- Closes the underside of a torch's lamp head and holds its lamp board upright.
- Datum: the head's hinge axis; x forward, z up, mm.
- Shell: PC-ABS. Its opening is 10 wide from x 2.4 to 7.3, then 22.4 wide, narrowing to 21.2 at x 30.7. Between y ±8.2 it ends at x 27.7.
- Shell ribs bear on the inner face: at z −0.2, y ±5.5, x 7.3 to 16.5; and at z −3.4, y ±10.2, x 25.2 to 29.6.
- Outside: a holder's lips reach z −1.8 as far as x 15.8. Ahead of x 19 the head rests on a surface at z −4.6.
- Lamp board: 20.8 wide, 4.8 high, 0.8 thick, front face at x 23.7, centred at z −0.55. Two LED flanges, 5.8 across, stand on it at y ±3.3.
- It is never opened again. Splashes, 1 m falls.
- 50,000 a year.

Since the head is never opened again, the plate can be welded, which takes less room than screws. That calls for the shell's own material, PC-ABS, injection moulded between two plain halves.

The space between the ribs and the outside leaves 1.2 mm of thickness, thin but backed by the ribs. The plate steps down at x 19: behind the step its underside is at z −1.4, 0.4 mm clear of the holder's lips, and ahead of it at z −4.6, flush with the resting face. It fits the opening with 0.1 mm all round, so the shell locates it.

Four ridges, 0.3 mm high, lie under the shell's ribs and melt first in the weld. The rear two start at x 7.6, 0.16 mm inside the plate's edge. From x 7.3, where the shell's ribs begin to bear, they would overhang that edge by 0.14 mm, which would leave them no play to the shell's wall and make an undercut in the mould. Two forks at y ±10 take the ends of the lamp board in gaps of 1 mm, so that it needs no fastening of its own. Shallow hollows clear the LED flanges, which would otherwise just touch the plate.

The model, in CadQuery:

```python
"""Head plate."""

import cadquery as cq

WALL = 1.5
RIB = 1.0
PLAY = 0.2
RIB_DRAFT = 0.5
SLIP = 0.1
WIDE = 40  # more than any piece is wide
BODY_H = 8.6
HINGE_Z = 13.2
KNUCKLE_R = 3.5
RIDGE_H = 0.3
BOARD_T = 0.8
HOOD_Z, FLOOR_Z, STEP_X, STEP_Z = KNUCKLE_R - WALL, BODY_H - HINGE_Z, 19, -1.4
PLATE_T = 1.2
NECK_L = 7.3
CHEEK_Y = 5
ROOM = [(2.4, CHEEK_Y, 0), (NECK_L, CHEEK_Y, 0), (NECK_L, 11.2, 0), (30.7, 10.6, 0.8), (30.7, 8.2, 0), (27.7, 8.2, 0)]
RIBS = (NECK_L + SLIP + PLAY, 16.5, CHEEK_Y + RIB / 2)  # the ridges under them start inside the plate's edge
LEDGES = (25.2, 29.6, 10.2)
LED_D = 5
LED_L = 8.6
LED_FLANGE = 5.8
LED_RIM = 1
LED_X, LED_PITCH, LED_Z = 23.7, 6.6, (FLOOR_Z + KNUCKLE_R) / 2
FORK_Y = 10
FORK_T = 1.1
PLATE_SEATS = [(RIBS, STEP_Z + PLATE_T), (LEDGES, FLOOR_Z + PLATE_T)]


def plan(rows, inset):
    """A symmetric outline from its rows."""
    points = [(x, -y) for x, y, _ in rows] + [(x, y) for x, y, _ in rows[::-1]]
    outline = cq.Workplane("XY").polyline(points).close().offset2D(-inset, "intersection")
    sketch = cq.Sketch().face(outline.val())
    for x, y, radius in rows:
        if radius:
            corners = cq.selectors.NearestToPointSelector((x, -y, 0)) + cq.selectors.NearestToPointSelector((x, y, 0))
            sketch = sketch.vertices(corners).fillet(radius - inset).reset()
    return sketch


def weld_ridges(start, end, y, z):
    """Energy directors along both sides."""
    ridges = cq.Workplane("YZ", origin=(start, 0, z))
    for side in (-y, y):
        ridges = ridges.polyline([(side - RIDGE_H, 0), (side + RIDGE_H, 0), (side, RIDGE_H)]).close()
    return ridges.extrude(end - start)


def lamp_seats():
    """The room that the LEDs take."""
    seats = cq.Workplane("YZ", origin=(LED_X, 0, LED_Z)).rarray(LED_PITCH, 1, 2, 1)
    flanges = seats.circle((LED_FLANGE + PLAY) / 2).extrude(LED_RIM + PLAY)
    seats = cq.Workplane("YZ", origin=(LED_X, 0, LED_Z)).rarray(LED_PITCH, 1, 2, 1)
    return flanges.union(seats.circle((LED_D + PLAY) / 2).extrude(LED_L - LED_D / 2))


def underside(lift):
    """The head's stepped underside seen from the side, from rear to front, or the face that lies so far within."""
    return [(STEP_X + lift, STEP_Z + lift), (STEP_X + lift + PLAY, FLOOR_Z + lift), (WIDE, FLOOR_Z + lift)]


profile = (
    cq.Workplane("XZ")
    .polyline([(-WIDE, STEP_Z), *underside(0), *underside(PLATE_T)[::-1], (-WIDE, STEP_Z + PLATE_T)])
    .close()
    .extrude(WIDE, both=True)
)
plate = (
    cq.Workplane("XY", origin=(0, 0, FLOOR_Z))
    .placeSketch(plan(ROOM, SLIP))
    .extrude(HOOD_Z - FLOOR_Z, taper=RIB_DRAFT)
    .intersect(profile)
)

# forks for the lamp board's ends
forks = (
    cq.Workplane("XY", origin=(LED_X - BOARD_T / 2, 0, FLOOR_Z + PLATE_T))
    .rarray(BOARD_T + PLAY + FORK_T, 2 * FORK_Y, 2, 2)
    .rect(FORK_T, PLATE_T)
    .extrude(LED_Z + RIB - FLOOR_Z - PLATE_T, taper=RIB_DRAFT)
)
plate = plate.union(forks).cut(lamp_seats())

for seat, z in PLATE_SEATS:
    plate = plate.union(weld_ridges(*seat, z))

result = plate
```
